- This part sets the direction of a ceiling light. The installer turns it to suit the room and locks it; the light then hangs from it.
- Datum: its centre, where a countersunk M6 screw (head 13.44 mm, 90 degrees) comes up from below into a nut in the flat strap above. The tip of the head's cone reaches into the strap's hole, which is 8.75 mm wide and free for 1.6 mm below the nut.
- Two M5 clinch studs (hole 5 mm) point down, 42.5 mm either side of the centre.
- Each stud pulls down with up to 185 N. A push on the light tries to turn the part with 3.5 Nm.
- Supply leads of 2.3 mm lie in a gap of 4.9 mm below it, so nothing may stand out there.
- The ceiling hole is up to 105 mm across. If the box above is set back, this part must stop against the ceiling.
- It has to stay inside a canopy of 128.4 mm bore.
- 20,000 a year, indoors.

The length comes from two circles: more than the 105 mm hole, so that the ends land on the ceiling, and less than the 128.4 mm canopy. I take 120 mm.

Bending peaks at the centre, 185 x 42.5 = 7.9 Nm. A width of 40 mm, less the 13.4 mm countersink, at 2.5 mm thick gives about 285 MPa, so the material is S355 steel. Towards the ends the load fades and the outline narrows to 18 mm, with 7 mm corners.

The countersink takes the screw's head flush, which keeps the gap for the leads. It runs from 13.44 down to a 10 mm hole. At 5 Nm the screw clamps with about 3.3 kN; with friction of 0.2 on a 7 mm radius, that holds 4.6 Nm against the 3.5. This counts where the part lies on the strap; where it stops against the ceiling, the screw must be drawn up gently, and the hold is to be tested.

A progressive die pierces the holes, coins the countersink and blanks the outline. Zinc plating comes before the studs are pressed in.

The model, in OpenSCAD:

```openscad
/* Crossbar. Carries the studs. It is turned to line the light up with the room; the hanger, the M6 screw tightened from below, clamps it to the strap.
Where the box is set back, its ends bear on the ceiling and keep the studs within reach of the nuts that hold the light. */

$fn = 96;

STUD_D = 5;
HANGER_HEAD = 13.44;
HANGER_HOLE = 10;
STUD_PITCH = 85;
STUD_XS = [STUD_PITCH / 2, -STUD_PITCH / 2];
STRAP_END = 18;
STRAP_R = 7;
STRAP_T = 2.5;
CROSSBAR_L = 120;  // it lies flat against the strap above; in the gap of 4.9 below, a 2.3 lead lies free
CROSSBAR_W = 40;
CROSSBAR_HOLES = [for (y = STUD_XS) [0, y]];
eps = 0.01;

function strap_corners(length, width) = [
    for (side = [1, -1])
        for (p = [[STRAP_END / 2, -length / 2], [width / 2, 0], [STRAP_END / 2, length / 2]])
            side * p
];

module strap_blank(length, width) {
    linear_extrude(STRAP_T)
        offset(r = STRAP_R)
            offset(delta = -STRAP_R)
                polygon(strap_corners(length, width));
}

module hole(d) {
    translate([0, 0, -eps])
        cylinder(h = STRAP_T + 2 * eps, d = d);
}

// 90 degree countersink, open at the bottom
module csk_hole(d, head) {
    hole(d);
    translate([0, 0, -eps])
        cylinder(h = (head - d) / 2 + eps, r1 = head / 2 + eps, r2 = d / 2);
}

module crossbar() {
    difference() {
        strap_blank(CROSSBAR_L, CROSSBAR_W);
        csk_hole(HANGER_HOLE, HANGER_HEAD);
        for (p = CROSSBAR_HOLES)
            translate(p)
                hole(STUD_D);
    }
}

crossbar();
```
